Job: cover the raw top edge of an aluminium track along the front of a lab robot, where users reach over it to load plates.

Measure from the top of the track's upright web, at mid-length.

- The web is 4 mm thick and 1,200 mm long. It has M3 threads at ±180 and ±540 mm, 4 mm below its top, reached from the rear.
- In front stands a plastic fascia, 1,225 mm long. Its top edge is 9 mm below the web's top, and its face is 10 mm in front of the web.
- Behind, a moving leg passes 12 mm from the web's rear face. Screw heads must clear it too.

The part must close down onto the fascia's top edge and match its length. The room is at 15 to 30 °C, and the part is wiped with 70% ethanol. We build 300 robots a year, one part each, and cannot mould anything longer than 400 mm.

At 1,225 mm this is too long to mould, but its section is constant, so I extrude it in PVC and saw it to length.

The section is an upside-down U, 21 mm wide and 15 mm high. Its 4.3 mm slot drops over the web. The front leg reaches down to the fascia's top edge and stays 1.5 mm behind its face. The rear leg is 8.5 mm thick; with a 1.65 mm button head on it, the moving leg still passes 1.8 mm away.

PVC grows more than aluminium: 540 x 47e-6 x 15 = 0.4 mm at the outer screws over the room's range. The four holes are therefore 4.2 mm for M3, which allows 0.6 mm each way.

Hands pass over it, so the long top edges have 1 mm chamfers. The corners at the ends are rounded to 4 mm on the router.

The part in FreeCAD (millimetres):

```python
"""Rail cap. X runs along the track, Y to the rear, Z up.

The top of the track's web at mid-length lies at X 0, Y -242 (front face) to -238 (rear face), Z 91.
"""

import FreeCAD as App
import Part
from FreeCAD import Vector

WIDTH = 1225
BASE_FRONT = -242
SLIP = 0.6  # room each way at the screws, for the cap to grow and shrink
FASCIA_TOP = 82
CAP_TOP = 97
CAP_FRONT = -250.5
CAP_BACK = -229.5
TRACK_TOP = 91
TRACK_WEB = 4

WEB_BACK = BASE_FRONT + TRACK_WEB
CAP_SECTION = [(CAP_FRONT, FASCIA_TOP), (BASE_FRONT - 0.3, FASCIA_TOP), (BASE_FRONT - 0.3, TRACK_TOP + 0.5), (WEB_BACK, TRACK_TOP + 0.5), (WEB_BACK, FASCIA_TOP), (CAP_BACK, FASCIA_TOP),
               (CAP_BACK, CAP_TOP - 1), (CAP_BACK - 1, CAP_TOP), (CAP_FRONT + 1, CAP_TOP), (CAP_FRONT, CAP_TOP - 1)]

half = WIDTH / 2
points = [Vector(-half, y, z) for y, z in CAP_SECTION]
cap = Part.Face(Part.makePolygon(points + points[:1])).extrude(Vector(WIDTH, 0, 0))

# Round the upright corners
outline = Part.makeBox(WIDTH, CAP_BACK - CAP_FRONT, CAP_TOP - FASCIA_TOP, Vector(-half, CAP_FRONT, FASCIA_TOP))
outline = outline.makeFillet(4, [e for e in outline.Edges if e.BoundBox.ZLength > 1])
cap = cap.common(outline)

# Cap screw holes
for x in (-540, -180, 180, 540):
    cap = cap.cut(Part.makeCylinder((3 + 2 * SLIP) / 2, CAP_BACK - WEB_BACK, Vector(x, WEB_BACK, 87), Vector(0, 1, 0)))

result = cap
Part.show(result)
```
